Crews turn the rotor by hand during ground checks, and they shouldn't pull on the control links to do it. Give them a finger-hold on top of the rotor head.

The head's top is a flat face, 36 x 36 mm, square to the rotor's axis, with an M4 thread 7 mm deep at its centre. The whole machine should stay low, so keep within 12 mm above that face.

The load is a hand's twist, under 1 N m. In flight it spins at 1,300 rpm, so it must be balanced and have nothing that catches a sleeve or a strap. Sun, dust and wet hands. 20 a year.

Anything that spins at 1,300 rpm is best made round, so this is a turned knob of 6061. It is 36 mm across and 8 mm high.

A smooth rim would be too slippery for wet hands. 1 N m at a radius of 18 mm takes 56 N along the rim. With a friction of about 0.3, thumb and fingers would have to squeeze with some 93 N each, more than many hands can pinch. So the rim has eight round flutes, 1.5 mm deep, cut with a 12 mm cutter and with their edges rounded to 1 mm. Their flanks rise to 45°. Even at half that slope, thumb and fingers in opposite flutes hold 0.82 N along the rim for each newton of squeeze (the tangent of 22.5° and the friction's 17° together), so some 34 N each will do. The flutes are evenly spaced and don't unbalance the knob.

A brim on a narrower foot, 3 to 4 mm off the face, would leave a gap too low for a fingertip, but a strap or the edge of a sleeve could slip in and wind round the foot. So the knob is a plain disc that stands on the face at its full width. Its rim is chamfered above only, so that no groove is left at the face. The chamfer is 2 mm, deeper than the flutes, so they run out in it and leave no notch in the top.

One M4 x 10 button screw holds it. The screw's head sits in a counterbore 8.5 mm wide and 3 mm deep, so it lies below the top and catches nothing. Under it are 5 mm of metal, which leaves 5 mm of screw in the 7 mm thread. Friction under the knob carries the twist, and threadlocker keeps the screw from backing out. The knob is anodised.

CAD program (CadQuery, mm):

```python
"""Head cap."""

import cadquery as cq

# The profile runs a little past the rim, which trims it
HEAD_CAP = [(2.25, 0), (19, 0), (19, 5), (16, 8), (4.25, 8), (4.25, 5), (2.25, 5)]
RIM_D, RIM_HEIGHT = 36, 8
FLUTES, FLUTE_DEPTH, CUTTER_D, FLUTE_EDGE = 8, 1.5, 12, 1  # the edge is a radius

flutes = (
    cq.Workplane("XY")
    .polarArray((RIM_D + CUTTER_D) / 2 - FLUTE_DEPTH, 0, 360, FLUTES)
    .circle(CUTTER_D / 2)
    .extrude(RIM_HEIGHT)
)

rim = (
    cq.Workplane("XY")
    .circle(RIM_D / 2)
    .extrude(RIM_HEIGHT)
    .cut(flutes)
    .edges("|Z")
    .fillet(FLUTE_EDGE)
)

part = (
    cq.Workplane("XZ")
    .polyline(HEAD_CAP)
    .close()
    .revolve(360, (0, 0, 0), (0, 1, 0))
    .intersect(rim)
)

result = part
```
